An electrician who replaces a contactor's magnet coil must be able to read its voltage and resistance from the coil itself. Design the plate that carries this print.

The coil is a varnished, taped cylinder of 67 mm diameter. Measured from its lower end, it is cylindrical from 20 to 80 mm and tapers beyond. The tape leaves grooves 0.25 mm deep every 8 mm. Two terminals stick out at 71 mm, 57° to each side of the front, and each is 12 mm wide. The front is the side that can be seen; the yoke hides the back.

The surface may reach 120 °C, and the coil is jolted 1,000 times an hour in dusty air. Nothing conductive may lie near the terminals. We make 2,000 coils a year, each with one label.

The label has to stay readable on a hot, curved and slightly grooved surface. Pressboard takes print, does not conduct and does not melt at 120 °C as many plastic films would. But even varnished it is rated for only 105 °C, 15 °C short of this surface, and above that it browns and turns brittle with time. The label is therefore cut from aramid paper, which is rated for over 200 °C, does not conduct and takes print too. At 0.5 mm it is stiff enough to bridge the 0.25 mm grooves without showing them in the print.

It measures 16 mm round the coil and 35 mm along it. It lies from 21 to 56 mm above the lower end, wholly on the cylindrical part, so it bends in one direction only. Its top edge stays 15 mm below the terminals, clear of their wires.

A steel-rule die cuts the blank, which is cheap to make for a plain rectangle. The blank is then rolled round a bar thinner than the coil, chosen so that it springs back to the coil's 33.5 mm radius; a warm form would not set aramid paper. A flat piece would keep pulling at its long edges and lift; a curved one lies at rest while the coil's varnish bonds it.

The part in build123d (millimetres):

```python
"""Coil label. z = 0 lies 58 mm above the coil's lower end; the label starts at the x axis and is turned to the front on the coil."""

from math import radians, sin, tan
from build123d import *

COIL_D = 67
LABEL_W = 16
LABEL_Z = (-37, -2)
LABEL_T = 0.5  # aramid paper


def outline(corners):
    """A face from its corners (a, b) or (a, b, radius)."""
    points, arcs, edges = [Vector(*c[:2]) for c in corners], [], []
    for corner, before, p, after in zip(corners, points[-1:] + points, points, points[1:] + points):
        back, on, r = (before - p).normalized(), (after - p).normalized(), sum(corner[2:])
        half = radians(back.get_angle(on)) / 2
        arcs.append((p + back * (r / tan(half)), p + (back + on).normalized() * (r / sin(half) - r), p + on * (r / tan(half))))
    for (_, _, last), (start, middle, end) in zip(arcs[-1:] + arcs, arcs):
        if (start - last).length > 1e-6:
            edges.append(Edge.make_line(last, start))
        if (end - start).length > 1e-6:
            edges.append(Edge.make_three_point_arc(start, middle, end))
    face = Face(Wire(edges))
    return face if face.normal_at().Z > 0 else -face


def oblong(a, b, radius=0):
    """A rectangle between the limits a and b."""
    return outline([(a[0], b[0], radius), (a[1], b[0], radius), (a[1], b[1], radius), (a[0], b[1], radius)])


r = COIL_D / 2
with BuildPart() as label:
    revolve(Plane.XZ * oblong((r, r + LABEL_T), LABEL_Z), Axis.Z, LABEL_W / radians(r))

result = label.part
```
